- Closes the round mouth of a small housing on a welding arm's base. Behind it sits the battery that backs up the joint encoders.
- It comes off for every battery change, with one tool.
- Datum: the housing's rim. The mouth is 104 in diameter and the housing's nose 120.
- A central post carries an M5 thread and ends 3 mm below the rim.
- Hot spatter and grinding dust strike it from outside; nothing may catch the cables that swing past.
- 40 lids a year.

One central screw is the quickest way in, and the post is already there for it. The risk is that a single screw dishes the lid. A spigot 3 mm deep therefore reaches down to the post, so the screw clamps metal against the post and the rim together.

The spigot is 103.4 in diameter, 0.3 mm clear all round in the 104 mouth, and centres the lid. The flange is 116 across and 4 mm thick. It overlaps the mouth by 6 mm and stays 2 mm inside the housing's nose. The M5 screw is countersunk, so nothing stands out.

All of this is round, so the lid is turned from 6061 and drilled on the lathe. Metal stands up to hot spatter better than a plastic lid, and anodising protects its surface. There is no seal; the overlap keeps out spatter and coarse dust only.

The model, in build123d:

```python
"""Pod lid."""

from collections import namedtuple
from build123d import *

UP, DOWN, RIGHT, LEFT, BACK, FRONT = (Vector(v) for v in [(0, 0, 1), (0, 0, -1), (1, 0, 0), (-1, 0, 0), (0, 1, 0), (0, -1, 0)])
CLEARANCE = {3: 3.4, 4: 4.5, 5: 5.5, 6: 6.6, 8: 9, 10: 11, 12: 13.5, 16: 17.5, 20: 22}
LEAD_IN = 0.5
POD_NOSE = 60
POD_MOUTH = 104
LID_T = 4
Holes = namedtuple("Holes", "spots way d depth kind through sink pitch runout", defaults=[0, 0])  # way points out of the metal


def countersunk(spots, way, screw, depth):
    return Holes(spots, way, CLEARANCE[screw], depth, "countersink", True, (2.24 * screw, 0))


def facing(at, way):
    return Plane(origin=at, x_dir=BACK if abs(way.X) > 0.99 else RIGHT if abs(way.X) < 0.01 else UP, z_dir=way)


def cutter(*points):
    """What a tool takes away under a face, from its outline (diameter, depth)."""
    return Solid.revolve(Face(Wire.make_polygon([(d / 2, 0, -z) for d, z in [(0, 0), *points, (0, points[-1][1])]])), 360, Axis.Z)


def drill(*patterns):
    holes = []
    for h in patterns:
        mouth, tip = [(h.d, 0)], []
        if h.kind == "countersink":
            mouth = [(h.sink[0], 0), (h.d, (h.sink[0] - h.d) / 2)]
        elif h.sink:
            mouth = [(h.sink[0], 0), h.sink, (h.d, h.sink[1])]
        if h.kind == "tap" and not h.through:
            tip = [(h.d - h.pitch, h.depth + k * h.pitch) for k in (0, 2)]
        elif h.runout:
            tip = [(h.d, h.depth + h.runout)]
        elif h.kind == "ream" and not h.through:
            tip = [(h.d - 0.2, h.depth + k) for k in (0, 1)]
        hole = cutter(*mouth, (h.d, h.depth), *tip)
        holes += [facing(spot, h.way) * hole for spot in h.spots]
    if holes:
        add(holes, mode=Mode.SUBTRACT)


def contour(steps, inward, edge=LEAD_IN):
    """Points (r, z) along steps (diameter, from, to), every outer corner chamfered."""
    points = []
    for k, (d, z0, z1) in enumerate(steps):
        free = [edge and (j in (-1, len(steps)) or (steps[j][0] - d) * inward > 2 * edge) for j in (k - 1, k + 1)]
        points += [(d / 2 + inward * edge, z0), (d / 2, z0 + edge)] if free[0] else [(d / 2, z0)]
        points += [(d / 2, z1 - edge), (d / 2 + inward * edge, z1)] if free[1] else [(d / 2, z1)]
    return points


def turned(outside, inside=(), edge=LEAD_IN):
    hollow = contour(inside, 1, edge) if inside else [(0, outside[0][1]), (0, outside[-1][2])]
    with BuildPart() as piece:
        with BuildSketch(Plane.XZ):
            Polygon(*contour(outside, -1, edge), *hollow[::-1], align=None)
        revolve(axis=Axis.Z)
    return piece.part


POD_LID = ([(POD_MOUTH - 0.6, -3, 0), (2 * POD_NOSE - 4, 0, LID_T)], ())
POD_LID_HOLES = [countersunk([Vector(0, 0, LID_T)], UP, 5, LID_T + 3)]
steps = POD_LID
holes = POD_LID_HOLES

with BuildPart() as piece:
    add(turned(*steps))
    drill(*holes)

result = piece.part
```
